- Job: anchors the bolt of a solar module clamp in the top channel of an aluminium rail (yield 240 MPa).
- Datum: the rail's top face, at the middle of the mouth.
- Rail: mouth 19 mm wide; inside 24 mm wide, with its floor 25 mm down. The underside of one lip is 2 mm down, that of the other 7 mm.
- Bolt: stainless M8 × 1.25, upright on the centre line. Its tip ends 11 to 21 mm down, depending on the module frame.
- Entry: from above, anywhere along the rail, with the bolt already screwed in and its tip not showing below. Once upright, the nut must not pull out, but must slide along the rail.
- Load: 9.4 kN upward from the bolt, while up to 15 N m tries to turn the nut. Nobody can hold it.
- Outdoors for 25 years, inland.
- 1,000,000 a year.

The lips sit at two heights, so the nut is a Z: a high flange for the 2 mm lip and a toe 5 mm lower for the 7 mm lip. One section all along suits extrusion, in 6061-T6, anodised in lengths, then sawn, drilled and tapped.

At 23 mm wide it has 0.5 mm of play each side and hooks 2 mm under each lip. Of that, 1.5 mm is flat; over 20 mm of length, 4.7 kN a side gives 156 MPa. Pushed against one wall it reaches 234 MPa, just under yield. The 20 mm length also makes the corners catch the channel walls after about 3 degrees of turn.

To enter, it tilts toe first. The shoulder over the toe and the heel under the flange are rounded to 2.3 mm for this, and the flange's tip has a 1 mm lead-in underneath.

Narrow crests above and below lengthen the thread from 10 to 12 mm. The upper one stands in the mouth, so the shortest bolt reach still engages 10 mm.

The model, in CadQuery:

```python
"""Rail nut. The origin is at the middle of its sole, 13 mm below the rail's top face once it bears under the lips; Z is up, X along the rail."""

import cadquery as cq

THREAD_D = 8
CORNER_R = 0.5  # other rounded corners
NUT_LENGTH = 20
NUT_WIDTH = 23  # over flange and toe, which bear under the stepped lips of the maker's rail
NUT_HEIGHT = 12
WAIST_WIDTH = 15
CREST_WIDTH = 9.5  # stands in the rail's mouth
CREST_HEIGHT = 1
CREST_R = 0.4
FLANGE_THICKNESS = 5
SHOULDER_R = 2.3  # lets the nut roll in past the lips
LEAD_IN_R = 1  # under the flange's tip, which passes the lip last
VEE_WIDTH = 1.2  # along the crest; centres the drill
VEE_DEPTH = 0.3
GROOVE_Z = 3  # along the toe's tip
GROOVE_WIDTH = 1.6
GROOVE_DEPTH = 0.8
COUNTERSINK_D = 8.6


def nut_side(tip_r):
    """Half of the Z section, from sole to crest, as (y, z, corner radius)."""
    flange_top = NUT_HEIGHT - CREST_HEIGHT
    return [
        (CREST_WIDTH / 2, 0, CREST_R),
        (CREST_WIDTH / 2, CREST_HEIGHT, CREST_R),
        (WAIST_WIDTH / 2, CREST_HEIGHT, SHOULDER_R),
        (WAIST_WIDTH / 2, flange_top - FLANGE_THICKNESS, CORNER_R),
        (NUT_WIDTH / 2, flange_top - FLANGE_THICKNESS, tip_r),
        (NUT_WIDTH / 2, flange_top, CORNER_R),
        (CREST_WIDTH / 2, flange_top, CREST_R),
        (CREST_WIDTH / 2, NUT_HEIGHT, CREST_R),
    ]


def nut_corners():
    """The Z section, as (y, z, corner radius)."""
    flange_side = nut_side(LEAD_IN_R)
    toe_side = [(-y, NUT_HEIGHT - z, r) for y, z, r in nut_side(CORNER_R)]
    over_toe, under_toe = toe_side[:5], toe_side[5:]
    vee = [
        (VEE_WIDTH / 2, NUT_HEIGHT, 0),
        (0, NUT_HEIGHT - VEE_DEPTH, 0),
        (-VEE_WIDTH / 2, NUT_HEIGHT, 0),
    ]
    groove = [
        (-NUT_WIDTH / 2, GROOVE_Z + GROOVE_WIDTH / 2, CORNER_R),
        (-NUT_WIDTH / 2 + GROOVE_DEPTH, GROOVE_Z, CORNER_R),
        (-NUT_WIDTH / 2, GROOVE_Z - GROOVE_WIDTH / 2, CORNER_R),
    ]
    return flange_side + vee + over_toe + groove + under_toe


def profile(corners):
    """An extrusion's section with its corners rounded."""
    points = [(y, z) for y, z, _ in corners]
    outline = cq.Sketch().polygon(points + points[:1])
    for y, z, radius in corners:
        if radius:
            corner = cq.selectors.NearestToPointSelector((y, z, 0))
            outline = outline.reset().vertices(corner).fillet(radius)
    return outline.reset()


nut = (
    cq.Workplane("YZ", origin=(-NUT_LENGTH / 2, 0, 0))
    .placeSketch(profile(nut_corners()))
    .extrude(NUT_LENGTH)
    .faces(">Z")
    .workplane(origin=(0, 0, NUT_HEIGHT))
    .cskHole(THREAD_D, COUNTERSINK_D, 90)  # ISO 261 M8-6H, tapped right through
)

result = nut
```
